Needed: something to keep a toothed belt from slipping off the lower end of a pulley while the unit is lowered into a robot arm.

The pulley's end face is z = 0. Its teeth are 46.6 mm across the tips, and the back of the 9 mm belt runs at 50.1 mm. A 20 mm shaft slides and turns through the middle. Four M4 screws on a 30 mm circle already pass through the pulley into the nut above; use them. The pulley sits in a slot 53 mm wide, and another pulley begins 12.5 mm below the face, so heads and all must stay above that. In service it turns at up to 4,000 rpm; the belt is then guided by its other pulley. 800 a year.

The belt only has to be held while it hangs loose, so a plain disc under the pulley is enough. It is laser-cut from 2 mm 5052, tumbled and anodised.

At 50 mm diameter it stands 1.7 mm beyond the tooth tips, which covers practically the whole belt up to its back. It still leaves 1.5 mm on each side in the 53 mm slot.

The 22 mm bore clears the shaft by 1 mm all round. Four 4.5 mm holes take the pulley's own screws, so the disc adds no fasteners. With 4 mm screw heads the stack reaches 6 mm below the pulley, which leaves 6.5 mm to the next one.

The disc is round and its holes are evenly spaced, so it brings no imbalance of its own.

The model, in build123d:

```python
"""Pulley flange. z = 0 is the pulley's end face, and z points down, away from the pulley."""

import math
from build123d import *

CLEAR = {3: 3.4, 4: 4.5, 5: 5.5, 6: 6.6, 8: 9}


def polar(r, count, first=0, centre=(0, 0)):
    angles = [math.radians(first + 360 * k / count) for k in range(count)]
    return [(centre[0] + r * math.cos(a), centre[1] + r * math.sin(a)) for a in angles]


def tangents(outline):
    """The straight runs of an outline, from each circle to the next."""
    runs = []
    for (x0, y0, r0), (x1, y1, r1) in zip(outline, outline[1:] + outline[:1]):
        a = math.atan2(y1 - y0, x1 - x0) - math.acos((r0 - r1) / math.hypot(x1 - x0, y1 - y0))
        runs.append(((x0 + r0 * math.cos(a), y0 + r0 * math.sin(a)), (x1 + r1 * math.cos(a), y1 + r1 * math.sin(a))))
    return runs


def face_of(outline):
    if len(outline) == 1:
        x, y, r = outline[0]
        return Face(Wire.make_circle(r, Plane((x, y, 0))))
    runs, edges = tangents(outline), []
    for (start, end), (following, _) in zip(runs, runs[1:] + runs[:1]):
        edges.append(Edge.make_line(start, end))
        if math.dist(end, following) > 1e-6:
            edges.append(Edge.make_tangent_arc(end, Vector(end) - Vector(start), following))
    return Face(Wire(edges))


NUT_PULLEY_SCREWS = polar(15, 4, 45)
NUT_PULLEY_BORE = 22
PULLEY_FLANGE_D = 50
PULLEY_FLANGE_T = 2


def slab(outline, z0, z1, mode=Mode.ADD, plane=Plane.XY):
    return extrude(plane.offset(z0) * face_of(outline), z1 - z0, dir=plane.z_dir, mode=mode)


def round_holes(points, d):
    return [[(x, y, d / 2)] for x, y in points]


def blank(outline, cutouts, thickness):
    """A flat piece of sheet with its cut-outs."""
    slab(outline, 0, thickness)
    add([slab(cutout, 0, thickness, Mode.PRIVATE) for cutout in cutouts], mode=Mode.SUBTRACT)


PULLEY_FLANGE_OUTLINE = [(0, 0, PULLEY_FLANGE_D / 2)]
PULLEY_FLANGE_CUTOUTS = round_holes([(0, 0)], NUT_PULLEY_BORE) + round_holes(NUT_PULLEY_SCREWS, CLEAR[4])

with BuildPart() as flange:
    blank(PULLEY_FLANGE_OUTLINE, PULLEY_FLANGE_CUTOUTS, PULLEY_FLANGE_T)

result = flange.part
```
